Where a sleeve of hoses and fibre ends above our laser head, the last stretch lies bare. We want a soft cover there that keeps spatter and knocks off.

Origin: the fibre plug's axis, at the underside of the sleeve's clamp. The sleeve is 42.6 mm across, centred at x −3, y 4. A flat support, from x −31 to −11, has its face at y −20; the cover may be fixed to it. The plug is 19 mm across. Its locking rings start 104 mm down and must stay free. A water block sticks out to x −26 between y −12.5 and −5.5, its top 84 mm down. From it a 6 mm hose rises at x −14, y −9. A 7 mm cable comes up at x −25, y 29 and must get inside about 40 mm down.

Five lines in all pass through. No load beyond its own weight. 300 a year.

Nothing here carries load, and the cover has to give way when someone reaches for the plug. I mould it in flame-retardant silicone foam, since spatter can set common polyurethane foam alight, in a two-part mould: a tube with 42 mm bore and 5 mm wall. The bore takes all five lines.

It starts against the clamp and is 93 mm long on the open side, which leaves 11 mm to the locking rings. On the side of the water block it is only 79 mm long. The mouth is cut on a slant between the two, so the wall passes just above the block while the other side reaches further down the plug.

A slot 16 mm wide runs from 40 mm below the clamp to the mouth. It faces the cable, which should be laid in from the side with its connector already on. The slot alone would not allow that: the top 40 mm of the tube would be a closed ring. So after moulding the wall is cut through with a knife, from the slot's top to the clamp end; the foam closes again behind the cable.

The tube's axis is 24 mm from the support and its radius is 26, so a flat 2 mm deep is taken off there. That flat gives a narrow strip to glue, with silicone adhesive.

The model, in CadQuery:

```python
"""Cuff. The soft end of the bundle's sleeve, from the clamp down over the fibre's plug; the 7 mm cable enters by its slot.
z is up, and the brief's origin lies at (243, 0, 60) here."""

import cadquery as cq

HEAD_W = 40
CUFF_AT, CUFF_D, CUFF_BORE, CUFF_MOUTH, CUFF_SLOT = (237, 4), 52, 42, (-19, -33), (127, 16, 20)  # the slot's angle, width and top
KNIFE_CUT = 0.2  # drawn this wide; the knife takes nothing away
CLAMP_Z = (60, 84)


(x, y), (high, low), (angle, width, top), reach = CUFF_AT, CUFF_MOUTH, CUFF_SLOT, CUFF_D / 2 + 1

tube = (
    cq.Workplane("XY", origin=(x, y, low))
    .circle(CUFF_D / 2)
    .circle(CUFF_BORE / 2)
    .extrude(CLAMP_Z[0] - low)
)
side = (
    cq.Workplane("XZ", origin=(0, -HEAD_W / 2, 0))
    .polyline([(x - reach, high), (x + reach, low), (x + reach, CLAMP_Z[1]), (x - reach, CLAMP_Z[1])])
    .close()
    .extrude(-2 * CUFF_D)
)

wall = (
    cq.Workplane("XY", origin=(x, y, low))
    .transformed(rotate=(0, 0, angle))
    .center(CUFF_BORE / 2, 0)
)
slot = wall.rect(CUFF_D - CUFF_BORE + 6, width).extrude(top - low)
knife = wall.rect(CUFF_D - CUFF_BORE + 6, KNIFE_CUT).extrude(CLAMP_Z[0] - low)  # from the clamp end down into the slot

result = tube.intersect(side).cut(slot).cut(knife)
```
